A strain wave gear in a robot's wrist needs its outer end closed and its input shaft supported there. From the outer face of the gear's toothed ring, the part has a 50 mm bore, 3 mm deep, to sit in, and eight M3 screws on a 44 mm circle pass through it and the ring. The 6 mm shaft turns at up to 6,000 rpm in a 6 x 13 x 5 mm bearing, pressed on the shaft, and leaves through a 6 x 10 x 2 mm seal. The shaft's pulley starts 5.5 mm out, with an 18 mm recess that ends 8.7 mm out; its belt loads the bearing with about 100 N. The gear's flexible cup, 35.5 mm across, ends level with the datum and must not rub. Grease stays in; 400 a year.

Room is short, so the shaft's seal has to sit inside the pulley's recess. I turn the part from 6061 as a 3 mm disc with a 17 mm boss that ends 8.2 mm out. That leaves 0.5 mm to the pulley's recess, both at the end and round the side.

The disc is 49.99 mm across and centres the shaft on the gear. Pilot and bearing seat are finish-turned in one chucking so that they share an axis.

On the inside, a relief 37 mm wide and 0.7 mm deep keeps the flexible cup from rubbing. The 13 mm bearing seat starts at its floor, with 2 mm of wall round it, and ends at a shoulder. Beyond that a 10 mm bore takes the seal and keeps it 0.5 mm off the bearing.

The model, in build123d:

```python
"""J5 cover.

z runs outward along the shaft from the wrist's centre; the outer face of the gear's toothed ring lies at z = 44.5."""

import math
from functools import cache
from typing import NamedTuple
from build123d import *

X, Y, Z = Vector(1, 0, 0), Vector(0, 1, 0), Vector(0, 0, 1)
DRAFT = 1.1
LEAD_IN = 0.5
FINE_PLAY = 0.01
PILOT_PLAY = 0.03
PITCH = {2.5: 0.45, 3: 0.5, 4: 0.7, 5: 0.8, 6: 1, 8: 1.25, 10: 1.5, 12: 1.75}
CLEARANCE = {2.5: 2.9, 3: 3.4, 4: 4.5, 5: 5.5, 6: 6.6, 10: 11}
SUNK_HEAD = 2.24  # ISO 10642: across, in diameters


class Cup(NamedTuple):
    """An open strain wave component set of size 14."""

    length: float  # from the circular spline's outer face to the flexspline's boss
    screws: int  # in the circular spline
    hub: float  # of the wave generator


J5_CUP = Cup(24.5, 8, 7)
J5_INPUT_SEAL = (6, 10, 2)
J5_INPUT_BEARING = (6, 13, 5)
CUP_OD = 50
CUP_WIDTH = 6
CUP_PCD = 44
BEARING_SUNK = 0.5
CHEEK_SEAT = 38.5
CARRIER_BORE = 37
J5_COVER_T = 3
J5_COVER_BOSS = 17
J5_RELIEF = 0.7
J5_SPLINE_Y = CHEEK_SEAT + CUP_WIDTH


def facing(point, out):
    """The plane through a point that looks along out."""
    return Plane(point, x_dir=Y if abs(Vector(out).X) > 0.99 else X if abs(Vector(out).X) < 0.01 else Z, z_dir=out)


def polar(r, degrees):
    return r * math.cos(math.radians(degrees)), r * math.sin(math.radians(degrees))


def circle_of(point, out, pcd, count, start=0):
    """Points on a bolt circle; count may be a list of angles."""
    angles = [start + 360 * k / count for k in range(count)] if isinstance(count, int) else count
    return [facing(point, out).from_local_coords(polar(pcd / 2, a)) for a in angles]


def lean(length, degrees=DRAFT):
    return length * math.tan(math.radians(degrees))


class Holes(NamedTuple):
    """Like holes that start at points of a face, which looks along out.

    kind: drill, sunk (with a countersink), spot (faced), tap, ream, bore (milled) or seat (a fit with a lead-in)."""

    name: str
    kind: str
    at: list
    out: Vector
    d: float
    depth: float
    blind: bool = False
    above: float = 0  # the cut starts so far above the points
    fine: float = 0  # pitch, if not coarse
    point: float = 140  # the drill's angle

    @property
    def pitch(self):
        return self.fine or PITCH[self.d]

    @property
    def screw(self):
        """The screw that passes a clearance hole."""
        return next(size for size, d in CLEARANCE.items() if d == self.d)

    @property
    def drill(self):
        return self.d - self.pitch if self.kind == "tap" else self.d - 0.2 if self.kind == "ream" else self.d

    @property
    def drilled(self):
        """Depth of the drill's full diameter."""
        return self.depth + (0 if not self.blind else 2 * self.pitch if self.kind == "tap" else 1 if self.kind == "ream" else 0)


def clear(name, at, out, screw, depth):
    return Holes(name, "drill", at, out, CLEARANCE[screw], depth)


def sunk_d(hole):
    return SUNK_HEAD * hole.screw + 0.1


def revolved(points):
    """The solid that an outline of (radius, z) sweeps about z."""
    return Solid.revolve(Face(Wire.make_polygon([(r, 0, z) for r, z in points])), 360, Axis.Z)


def cut_holes(*tables):
    for h in tables:
        r, outline = h.d / 2, [(0, h.above)]
        mouth = LEAD_IN if h.kind == "seat" else (sunk_d(h) - h.d) / 2 if h.kind == "sunk" else 0
        outline += [(r + mouth, h.above)] * bool(h.above) + ([(r + mouth, 0), (r, -mouth)] if mouth else [(r, 0)] * (not h.above)) + [(r, -h.depth)]
        if h.drilled > h.depth:
            outline += [(h.drill / 2, -h.depth), (h.drill / 2, -h.drilled)]
        outline += [(0, -h.drilled - h.blind * lean(h.drill / 2, 90 - h.point / 2))]
        with Locations(*[facing(p, h.out) for p in h.at]):
            add(revolved(outline), mode=Mode.SUBTRACT)


def turned(outside, inside=()):
    """The half section of a turned piece from steps of (diameter, from z, to z). Outer corners get a lead-in."""
    points = [(d / 2, z) for d, *ends in outside for z in ends]
    points += [(d / 2, z) for d, *ends in inside[::-1] for z in ends[::-1]] or [(0, outside[-1][2]), (0, outside[0][1])]
    points, section = [Vector(p) for p in points], []
    for a, b, c in zip(points[-1:] + points, points, points[1:] + points[:1]):
        size = min(LEAD_IN, 0.3 * (a - b).length, 0.3 * (c - b).length)
        broken = b.X > 0 and (b - a).cross(c - b).Z > 0
        section += [b + (a - b).normalized() * size, b + (c - b).normalized() * size] if broken else [b]
    return [(round(p.X, 3), round(p.Y, 3)) for p in section]


def lathe_piece(section, *holes):
    with BuildPart() as piece:
        with BuildSketch(Plane.XZ):
            Polygon(*section, align=None)
        revolve(axis=Axis.Z)
        cut_holes(*holes)
    return piece.part


def pilot(d, play=PILOT_PLAY):
    return d - play


def ring_of(z, out, pcd, count, start=0):
    return circle_of(Z * z, out, pcd, count, start)


J5_INPUT_BEARING_Y = J5_SPLINE_Y + J5_RELIEF
J5_BOSS_END = J5_INPUT_BEARING_Y + J5_INPUT_BEARING[2] + BEARING_SUNK + J5_INPUT_SEAL[2]
CARRIER_END = J5_SPLINE_Y + J5_COVER_T
J5_COVER = turned(
    [(pilot(CUP_OD, FINE_PLAY), J5_SPLINE_Y, CARRIER_END), (J5_COVER_BOSS, CARRIER_END, J5_BOSS_END)],
    [(CARRIER_BORE, J5_SPLINE_Y, J5_INPUT_BEARING_Y), (J5_INPUT_BEARING[1], J5_INPUT_BEARING_Y, J5_INPUT_BEARING_Y + J5_INPUT_BEARING[2]),
     (J5_INPUT_SEAL[1], J5_INPUT_BEARING_Y + J5_INPUT_BEARING[2], J5_BOSS_END)])
J5_COVER_HOLES = clear("screws", ring_of(CARRIER_END, Z, CUP_PCD, J5_CUP.screws), Z, 3, J5_COVER_T)


@cache
def make_j5_cover():
    return lathe_piece(J5_COVER, J5_COVER_HOLES)


result = make_j5_cover()
```
